Each end of a solar lead has a cable gland, and this part closes it. Distances run back along the cable from the housing's flange face, which is 17.8 mm across.
- Housing thread: M14 x 1.5 male, from 0 to 10 mm.
- A clamping ring sits behind the thread. Its flange is 12.0 mm across, from 10 to 11.2 mm. Its eight fingers are 10.5 mm across at 19.35 mm and narrow to 9.2 at their ends, 20.5 mm back.
- Fully tightened, every finger must be pushed in by 0.35 mm, whoever tightens it.
- Cable: 6.1 mm outside. It may be bent by hand right where it leaves.
- Turned by hand, then with a 13 mm open spanner.
- At most 21 mm across. Outdoors, -40 to 110 °C, 50 N cable pull.
- 1.6 million a year.

"Whoever tightens it" means that torque can't set the squeeze. The nut therefore seats on the flange, and its inner cone is placed to give 0.35 mm at that point: 12.2 mm across at 17.2 back, narrowing to 6.8 at 22.0. That is about 29° a side, the same slope as the finger tips, so they first meet it on a face and not on an edge.

It is injection moulded in PC V0 with an unscrewing core. The outside tapers from 17.8 to 16.6 mm for release. Twelve flutes, 0.6 deep, give grip; they run out at the hexagon end so that the cavity draws straight off. The hexagon is 13 mm across flats and 4.5 long.

The 6.8 mm exit hole is rounded R0.8, because a bent cable lies against that edge.

CAD program (build123d, mm):

```python
"""Gland nut. The housing's flange face is at z = 0, and z is negative back along the cable."""

from math import atan, degrees
from build123d import *

DRAFT = 0.55
LEAD_IN = 0.4
PLAY = 0.1
THREAD_D = 14
THREAD_PITCH = 1.5
NUT_L, NUT_D, NUT_SMALL_D, NUT_R = 24.7, 17.8, 16.6, 1.2
NUT_BACK = -NUT_L
HEX_AF, HEX_L, NUT_HOLE = 13, 4.5, 6.8
NUT_MOUTH_R = 0.8  # the cable bends over this edge
FLUTES, FLUTE_R, FLUTE_DEPTH, FLUTE_L = 12, 1.1, 0.6, 14
NUT_RELIEF, NUT_THREAD_L, NUT_BORE, NUT_CONE_FROM, NUT_CONE_TO = 1, 11.5, 12.2, -17.2, -22


def turned(points, mode=Mode.ADD):
    """Revolves an outline about z in the part being built; a point is (diameter, z) or (diameter, z, corner radius)."""
    outline = Face(Wire.make_polygon([(d / 2, z) for d, z, *_ in points]))
    for d, z, radius in (p for p in points if len(p) == 3):
        outline = outline.fillet_2d(radius, outline.vertices().sort_by_distance((d / 2, z))[:1])
    revolve(Plane.XZ * outline, Axis.Z, mode=mode)


step, thread_end = NUT_BACK + HEX_L, -NUT_THREAD_L
lean = degrees(atan((NUT_D - NUT_SMALL_D) / 2 / (NUT_L - HEX_L)))
with BuildPart() as flute:
    Cylinder(FLUTE_R, 2 * FLUTE_L)
    fillet(flute.edges().filter_by(GeomType.CIRCLE), FLUTE_R - PLAY)
with BuildPart() as nut:
    turned([(0, step), (NUT_SMALL_D, step, NUT_R), (NUT_D, 0), (0, 0)])
    with Locations((0, 0, step)):
        with PolarLocations(NUT_SMALL_D / 2 + FLUTE_R - FLUTE_DEPTH, FLUTES, 180 / FLUTES):
            add(flute.part, rotation=(0, lean, 0), mode=Mode.SUBTRACT)
    with BuildSketch(Plane.XY.offset(step + LEAD_IN)) as hexagon:
        RegularPolygon(HEX_AF / 2, 6, major_radius=False)
        fillet(hexagon.vertices(), NUT_R)
    extrude(amount=-HEX_L - LEAD_IN, taper=DRAFT)
    chamfer(nut.faces().sort_by(Axis.Z)[0].edges(), LEAD_IN)
    turned([(0, 0), (THREAD_D + LEAD_IN, 0), (THREAD_D + 2 * PLAY, PLAY - NUT_RELIEF), (THREAD_D, -NUT_RELIEF),
            (THREAD_D, thread_end), (NUT_BORE + PLAY, thread_end - THREAD_PITCH / 2),
            (NUT_BORE, NUT_CONE_FROM), (NUT_HOLE, NUT_CONE_TO), (NUT_HOLE + LEAD_IN, NUT_BACK), (0, NUT_BACK)], Mode.SUBTRACT)
    fillet(nut.faces().sort_by(Axis.Z)[0].inner_wires()[0].edges(), NUT_MOUTH_R)

result = nut.part
```
